A glass code disc has to turn with a motor's shaft, and its angle must be set once, with the motor assembled. Design the piece that carries it. Datum: rear face of the rear bearing's inner ring, distances rearward.

- Shaft tail: 5.98 mm in diameter, 3.5 mm long, with an M2.5 thread 5.5 mm deep in its end. An M2.5 x 8 screw, head 4.5 mm, locks the piece.
- Bearing: inner ring 10.2 mm outside. Only this ring may be touched, and the screw's force should clamp it.
- Housing: a 16 mm hole, back to 1.5 mm.
- Code disc: 18 mm outside, 8 mm bore, 0.7 mm thick, bonded, front face at 4.3 mm.
- Circuit board: front face at 7 mm, with an 8.6 mm hole. The angle is set through this hole with a tubular key, 8 mm outside, while the screw is tightened.

4500 rpm, 90 °C, 30,000 a year.

Clamping and angle setting pull against each other: the piece must turn freely on the tail, then lock hard. A 6 mm bore on the 5.98 mm tail lets it turn. The bore is 3.8 mm deep, 0.3 mm more than the tail, so the screw draws the 9 mm sleeve against the bearing ring and never bottoms on the shaft. The end wall is 3 mm thick, which leaves 4.7 mm of screw in the shaft's end.

The disc rests on a 14 mm flange, 1.3 mm thick, and is centred by a 7.94 mm pilot that leaves 0.03 mm all round for adhesive. The pilot ends at 6.8 mm, just short of the board. Two flats, 6 mm apart and 1.6 mm long, take the tubular key. They stand outside the 4.5 mm screw head, so a hexagon key can pass through the tube.

It is turned from 6061-T6 bar, which is light and machines cleanly; the flats are milled last.

The model, in build123d:

```python
"""Encoder hub. It turns freely on the tail until it is phased; then the centre screw draws its sleeve against the rear bearing's inner ring.

z = 0 is the rear face of that ring; rearward is -z."""

from build123d import *

LEAD_IN = 0.3
CLEAR = {2: 2.2, 2.5: 2.7, 3: 3.4}
BOND = 0.03
REAR_BEARING = (6, 19, 6, 10.2)  # 626
TAIL_L = 3.5
TAIL_M = 2.5
SLEEVE_D, CODE_SEAT_D, CODE_SEAT, CODE_SEAT_T, CODE_HUB_L = 9, 14, 4.3, 1.3, 6.8
PHASING_AF, PHASING_L = 6, 1.6  # a tubular key of 8 reaches these flats through the board, and the screw's key goes through it
CODE_BORE = 8
UP = (Align.CENTER, Align.CENTER, Align.MIN)


def half_section(*points):
    """Points (diameter, z) of a piece or a cut that is revolved about z."""
    with BuildSketch(Plane.XZ) as section:
        with BuildLine():
            Polyline([(d / 2, z) for d, z in points], close=True)
        make_face()
    return section.sketch


CODE_HUB_BORE_L = TAIL_L + 0.3

bore, pilot = REAR_BEARING[0], CODE_BORE - 2 * BOND
with BuildPart() as hub:
    revolve(half_section((bore + 2 * LEAD_IN, 0), (SLEEVE_D, 0), (SLEEVE_D, CODE_SEAT_T - CODE_SEAT), (CODE_SEAT_D, CODE_SEAT_T - CODE_SEAT), (CODE_SEAT_D, -CODE_SEAT),
                         (pilot, -CODE_SEAT), (pilot, -CODE_HUB_L + LEAD_IN), (pilot - 2 * LEAD_IN, -CODE_HUB_L), (CLEAR[TAIL_M], -CODE_HUB_L),
                         (CLEAR[TAIL_M], -CODE_HUB_BORE_L), (bore, -CODE_HUB_BORE_L), (bore, -LEAD_IN)), Axis.Z)
    with Locations(*[(side * (PHASING_AF + CODE_BORE) / 2, 0, -CODE_HUB_L) for side in (-1, 1)]):
        Box(CODE_BORE, CODE_BORE, PHASING_L, align=UP, mode=Mode.SUBTRACT)

result = hub.part
```
